- This part passes a robot joint's torque from its gear to the next arm link. All positions are from its front face, z = 0.
- The link's socket is Ø84 and slips over the part for 10 mm. Its 16 radial M3 screws sit at z = 7.5.
- The gear's output ring is Ø69.98, with its face at z = 10. Sixteen M3 socket screws on Ø62 go through into the gear, and their heads may not stand out.
- Four hardened 3 × 10 pins lie on Ø62, midway between screws, half their length in the ring. They must be removable.
- A centre disc, Ø55.96, fills z = 4 to 10 and must not come out forward.
- A fixed ring of bore 76 starts at z = 11.
- Load: 52 N m rated, 324 N m in a collision. Screw friction takes 260 of that, and one pin must bear the rest. A collision at the next joint, whose axis crosses this one, also bends the link's screw joint with 324 N m.
- Quantity: 400 a year, indoors.

One pin may have to carry 64 N m at a radius of 31, or 2,060 N. On 4.4 mm of full contact that is 156 MPa, and in bending the worst radial screw adds 2 × 324 / (16 × 0.042) = 964 N on a short thread. I choose 7075-T6 for both. Pilot, disc seat and rim are turned in one chucking, so they run true to each other.

The rim is 83.98 for a sliding fit. Counterbores of 6 × 3.3 sink the screw heads. The disc's seat is 56 across and stops at a lip of bore 48, which keeps the disc from coming out forward.

A 3 mm skirt with a bore of 70 centres the flange on the gear ring. Its outside is 75, so it turns inside the fixed ring with 0.5 a side. The pin seats are 2.98 and 5.5 deep. A 2 mm hole runs from each to the front face: it lets air out as the pin is pressed in, and takes a punch to drive it out.

The model, in build123d:

```python
"""Output flange."""

import math
from build123d import *

FLANGE_D, FLANGE_T, RECESS_D, RECESS_T = 84, 10, 48, 4
OUTPUT_N, OUTPUT_PCD = 16, 62
DOWEL_N, VENT_D = 4, 2  # small holes in the face: they vent the dowels' seats, and take a punch
DOWEL_D = 3
DOWEL_DEPTH = 5.5
LINK_N = 16
LINK_S = 7.5
SLIP = 0.02
PRESS = 0.02
EDGE = 0.3  # lead-in and broken edge
PITCH = {2: 0.4, 2.5: 0.45, 3: 0.5, 15: 0.5}
CLEAR = {2: 2.4, 2.5: 2.9, 3: 3.4}
COUNTERBORE = {2.5: (5, 2.8), 3: (6, 3.3)}  # diameter, depth
LINK_THREAD = 5.5
SPLINE_D = 70
DISH_D = 56
SKIRT_D, SKIRT_T = 75, 3
DOWN = (Align.CENTER, Align.CENTER, Align.MAX)
FLIP = Rot(180, 0, 0)


def circle_of(pcd, count, start=0):
    """Points evenly spaced on a circle."""
    turns = [math.radians(start + 360 * k / count) for k in range(count)]
    return [(pcd / 2 * math.cos(t), pcd / 2 * math.sin(t)) for t in turns]


OUTPUT_HOLES = circle_of(OUTPUT_PCD, OUTPUT_N)
DOWEL_HOLES = circle_of(OUTPUT_PCD, DOWEL_N, 1.5 * 360 / OUTPUT_N)


def section(outside, inside=()):
    """The half section of a turned piece, in the XZ plane."""
    corners = [*outside, *(inside[::-1] or [(0, outside[-1][1]), (0, outside[0][1])])]
    with BuildSketch(Plane.XZ) as half:
        with BuildLine():
            Polyline([(c[0] / 2, c[1]) for c in corners], close=True)
        make_face()
        for d, z, size in (c for c in corners if len(c) == 3):
            chamfer(half.vertices().sort_by_distance((d / 2, z))[0], size)
    return half.sketch


def drill_depth(size, thread):
    """A blind thread is drilled three pitches deeper."""
    return thread + 3 * PITCH[size]


def tapped(size, thread):
    """A blind tapped hole below z = 0: the thread at its major diameter, then the core hole."""
    with BuildPart(mode=Mode.PRIVATE) as hole:
        Cylinder(size / 2, thread, align=DOWN)
        Cylinder((size - PITCH[size]) / 2, drill_depth(size, thread), align=DOWN)
    return hole.part


def countersunk(diameter, mouth, depth):
    """A hole below z = 0 with a 90 degree countersink."""
    with BuildPart(mode=Mode.PRIVATE) as hole:
        revolve(section([(diameter, -depth), (diameter, (diameter - mouth) / 2), (mouth + 1, 0.5)]), Axis.Z)
    return hole.part


def radial(diameter, z, count):
    """Frames on a cylinder about z, each with its own z pointing outward."""
    return [Rot(0, 0, 360 * k / count) * Pos(diameter / 2, 0, z) * Rot(0, 90, 0) for k in range(count)]


FLANGE_OUTSIDE = [(FLANGE_D - SLIP, 0, 0.5), (FLANGE_D - SLIP, FLANGE_T, EDGE), (SKIRT_D, FLANGE_T), (SKIRT_D, FLANGE_T + SKIRT_T, EDGE)]
FLANGE_INSIDE = [(RECESS_D, 0, 0.6), (RECESS_D, RECESS_T, 0.6), (DISH_D, RECESS_T), (DISH_D, FLANGE_T, EDGE), (SPLINE_D, FLANGE_T), (SPLINE_D, FLANGE_T + SKIRT_T, 0.5)]
DOWEL_SEAT_D, DOWEL_MOUTH_D = DOWEL_D - PRESS, DOWEL_D + 2 * EDGE

with BuildPart() as flange:
    revolve(section(FLANGE_OUTSIDE, FLANGE_INSIDE), Axis.Z)
    with Locations(*OUTPUT_HOLES), Locations(FLIP):
        CounterBoreHole(CLEAR[3] / 2, COUNTERBORE[3][0] / 2, COUNTERBORE[3][1])
    with Locations(*DOWEL_HOLES):
        Hole(VENT_D / 2)
    with Locations((0, 0, FLANGE_T)), Locations(*DOWEL_HOLES):
        add(countersunk(DOWEL_SEAT_D, DOWEL_MOUTH_D, DOWEL_DEPTH), mode=Mode.SUBTRACT)
    with Locations(*radial(FLANGE_D, LINK_S, LINK_N)):
        add(tapped(3, LINK_THREAD), mode=Mode.SUBTRACT)

result = flange.part
```
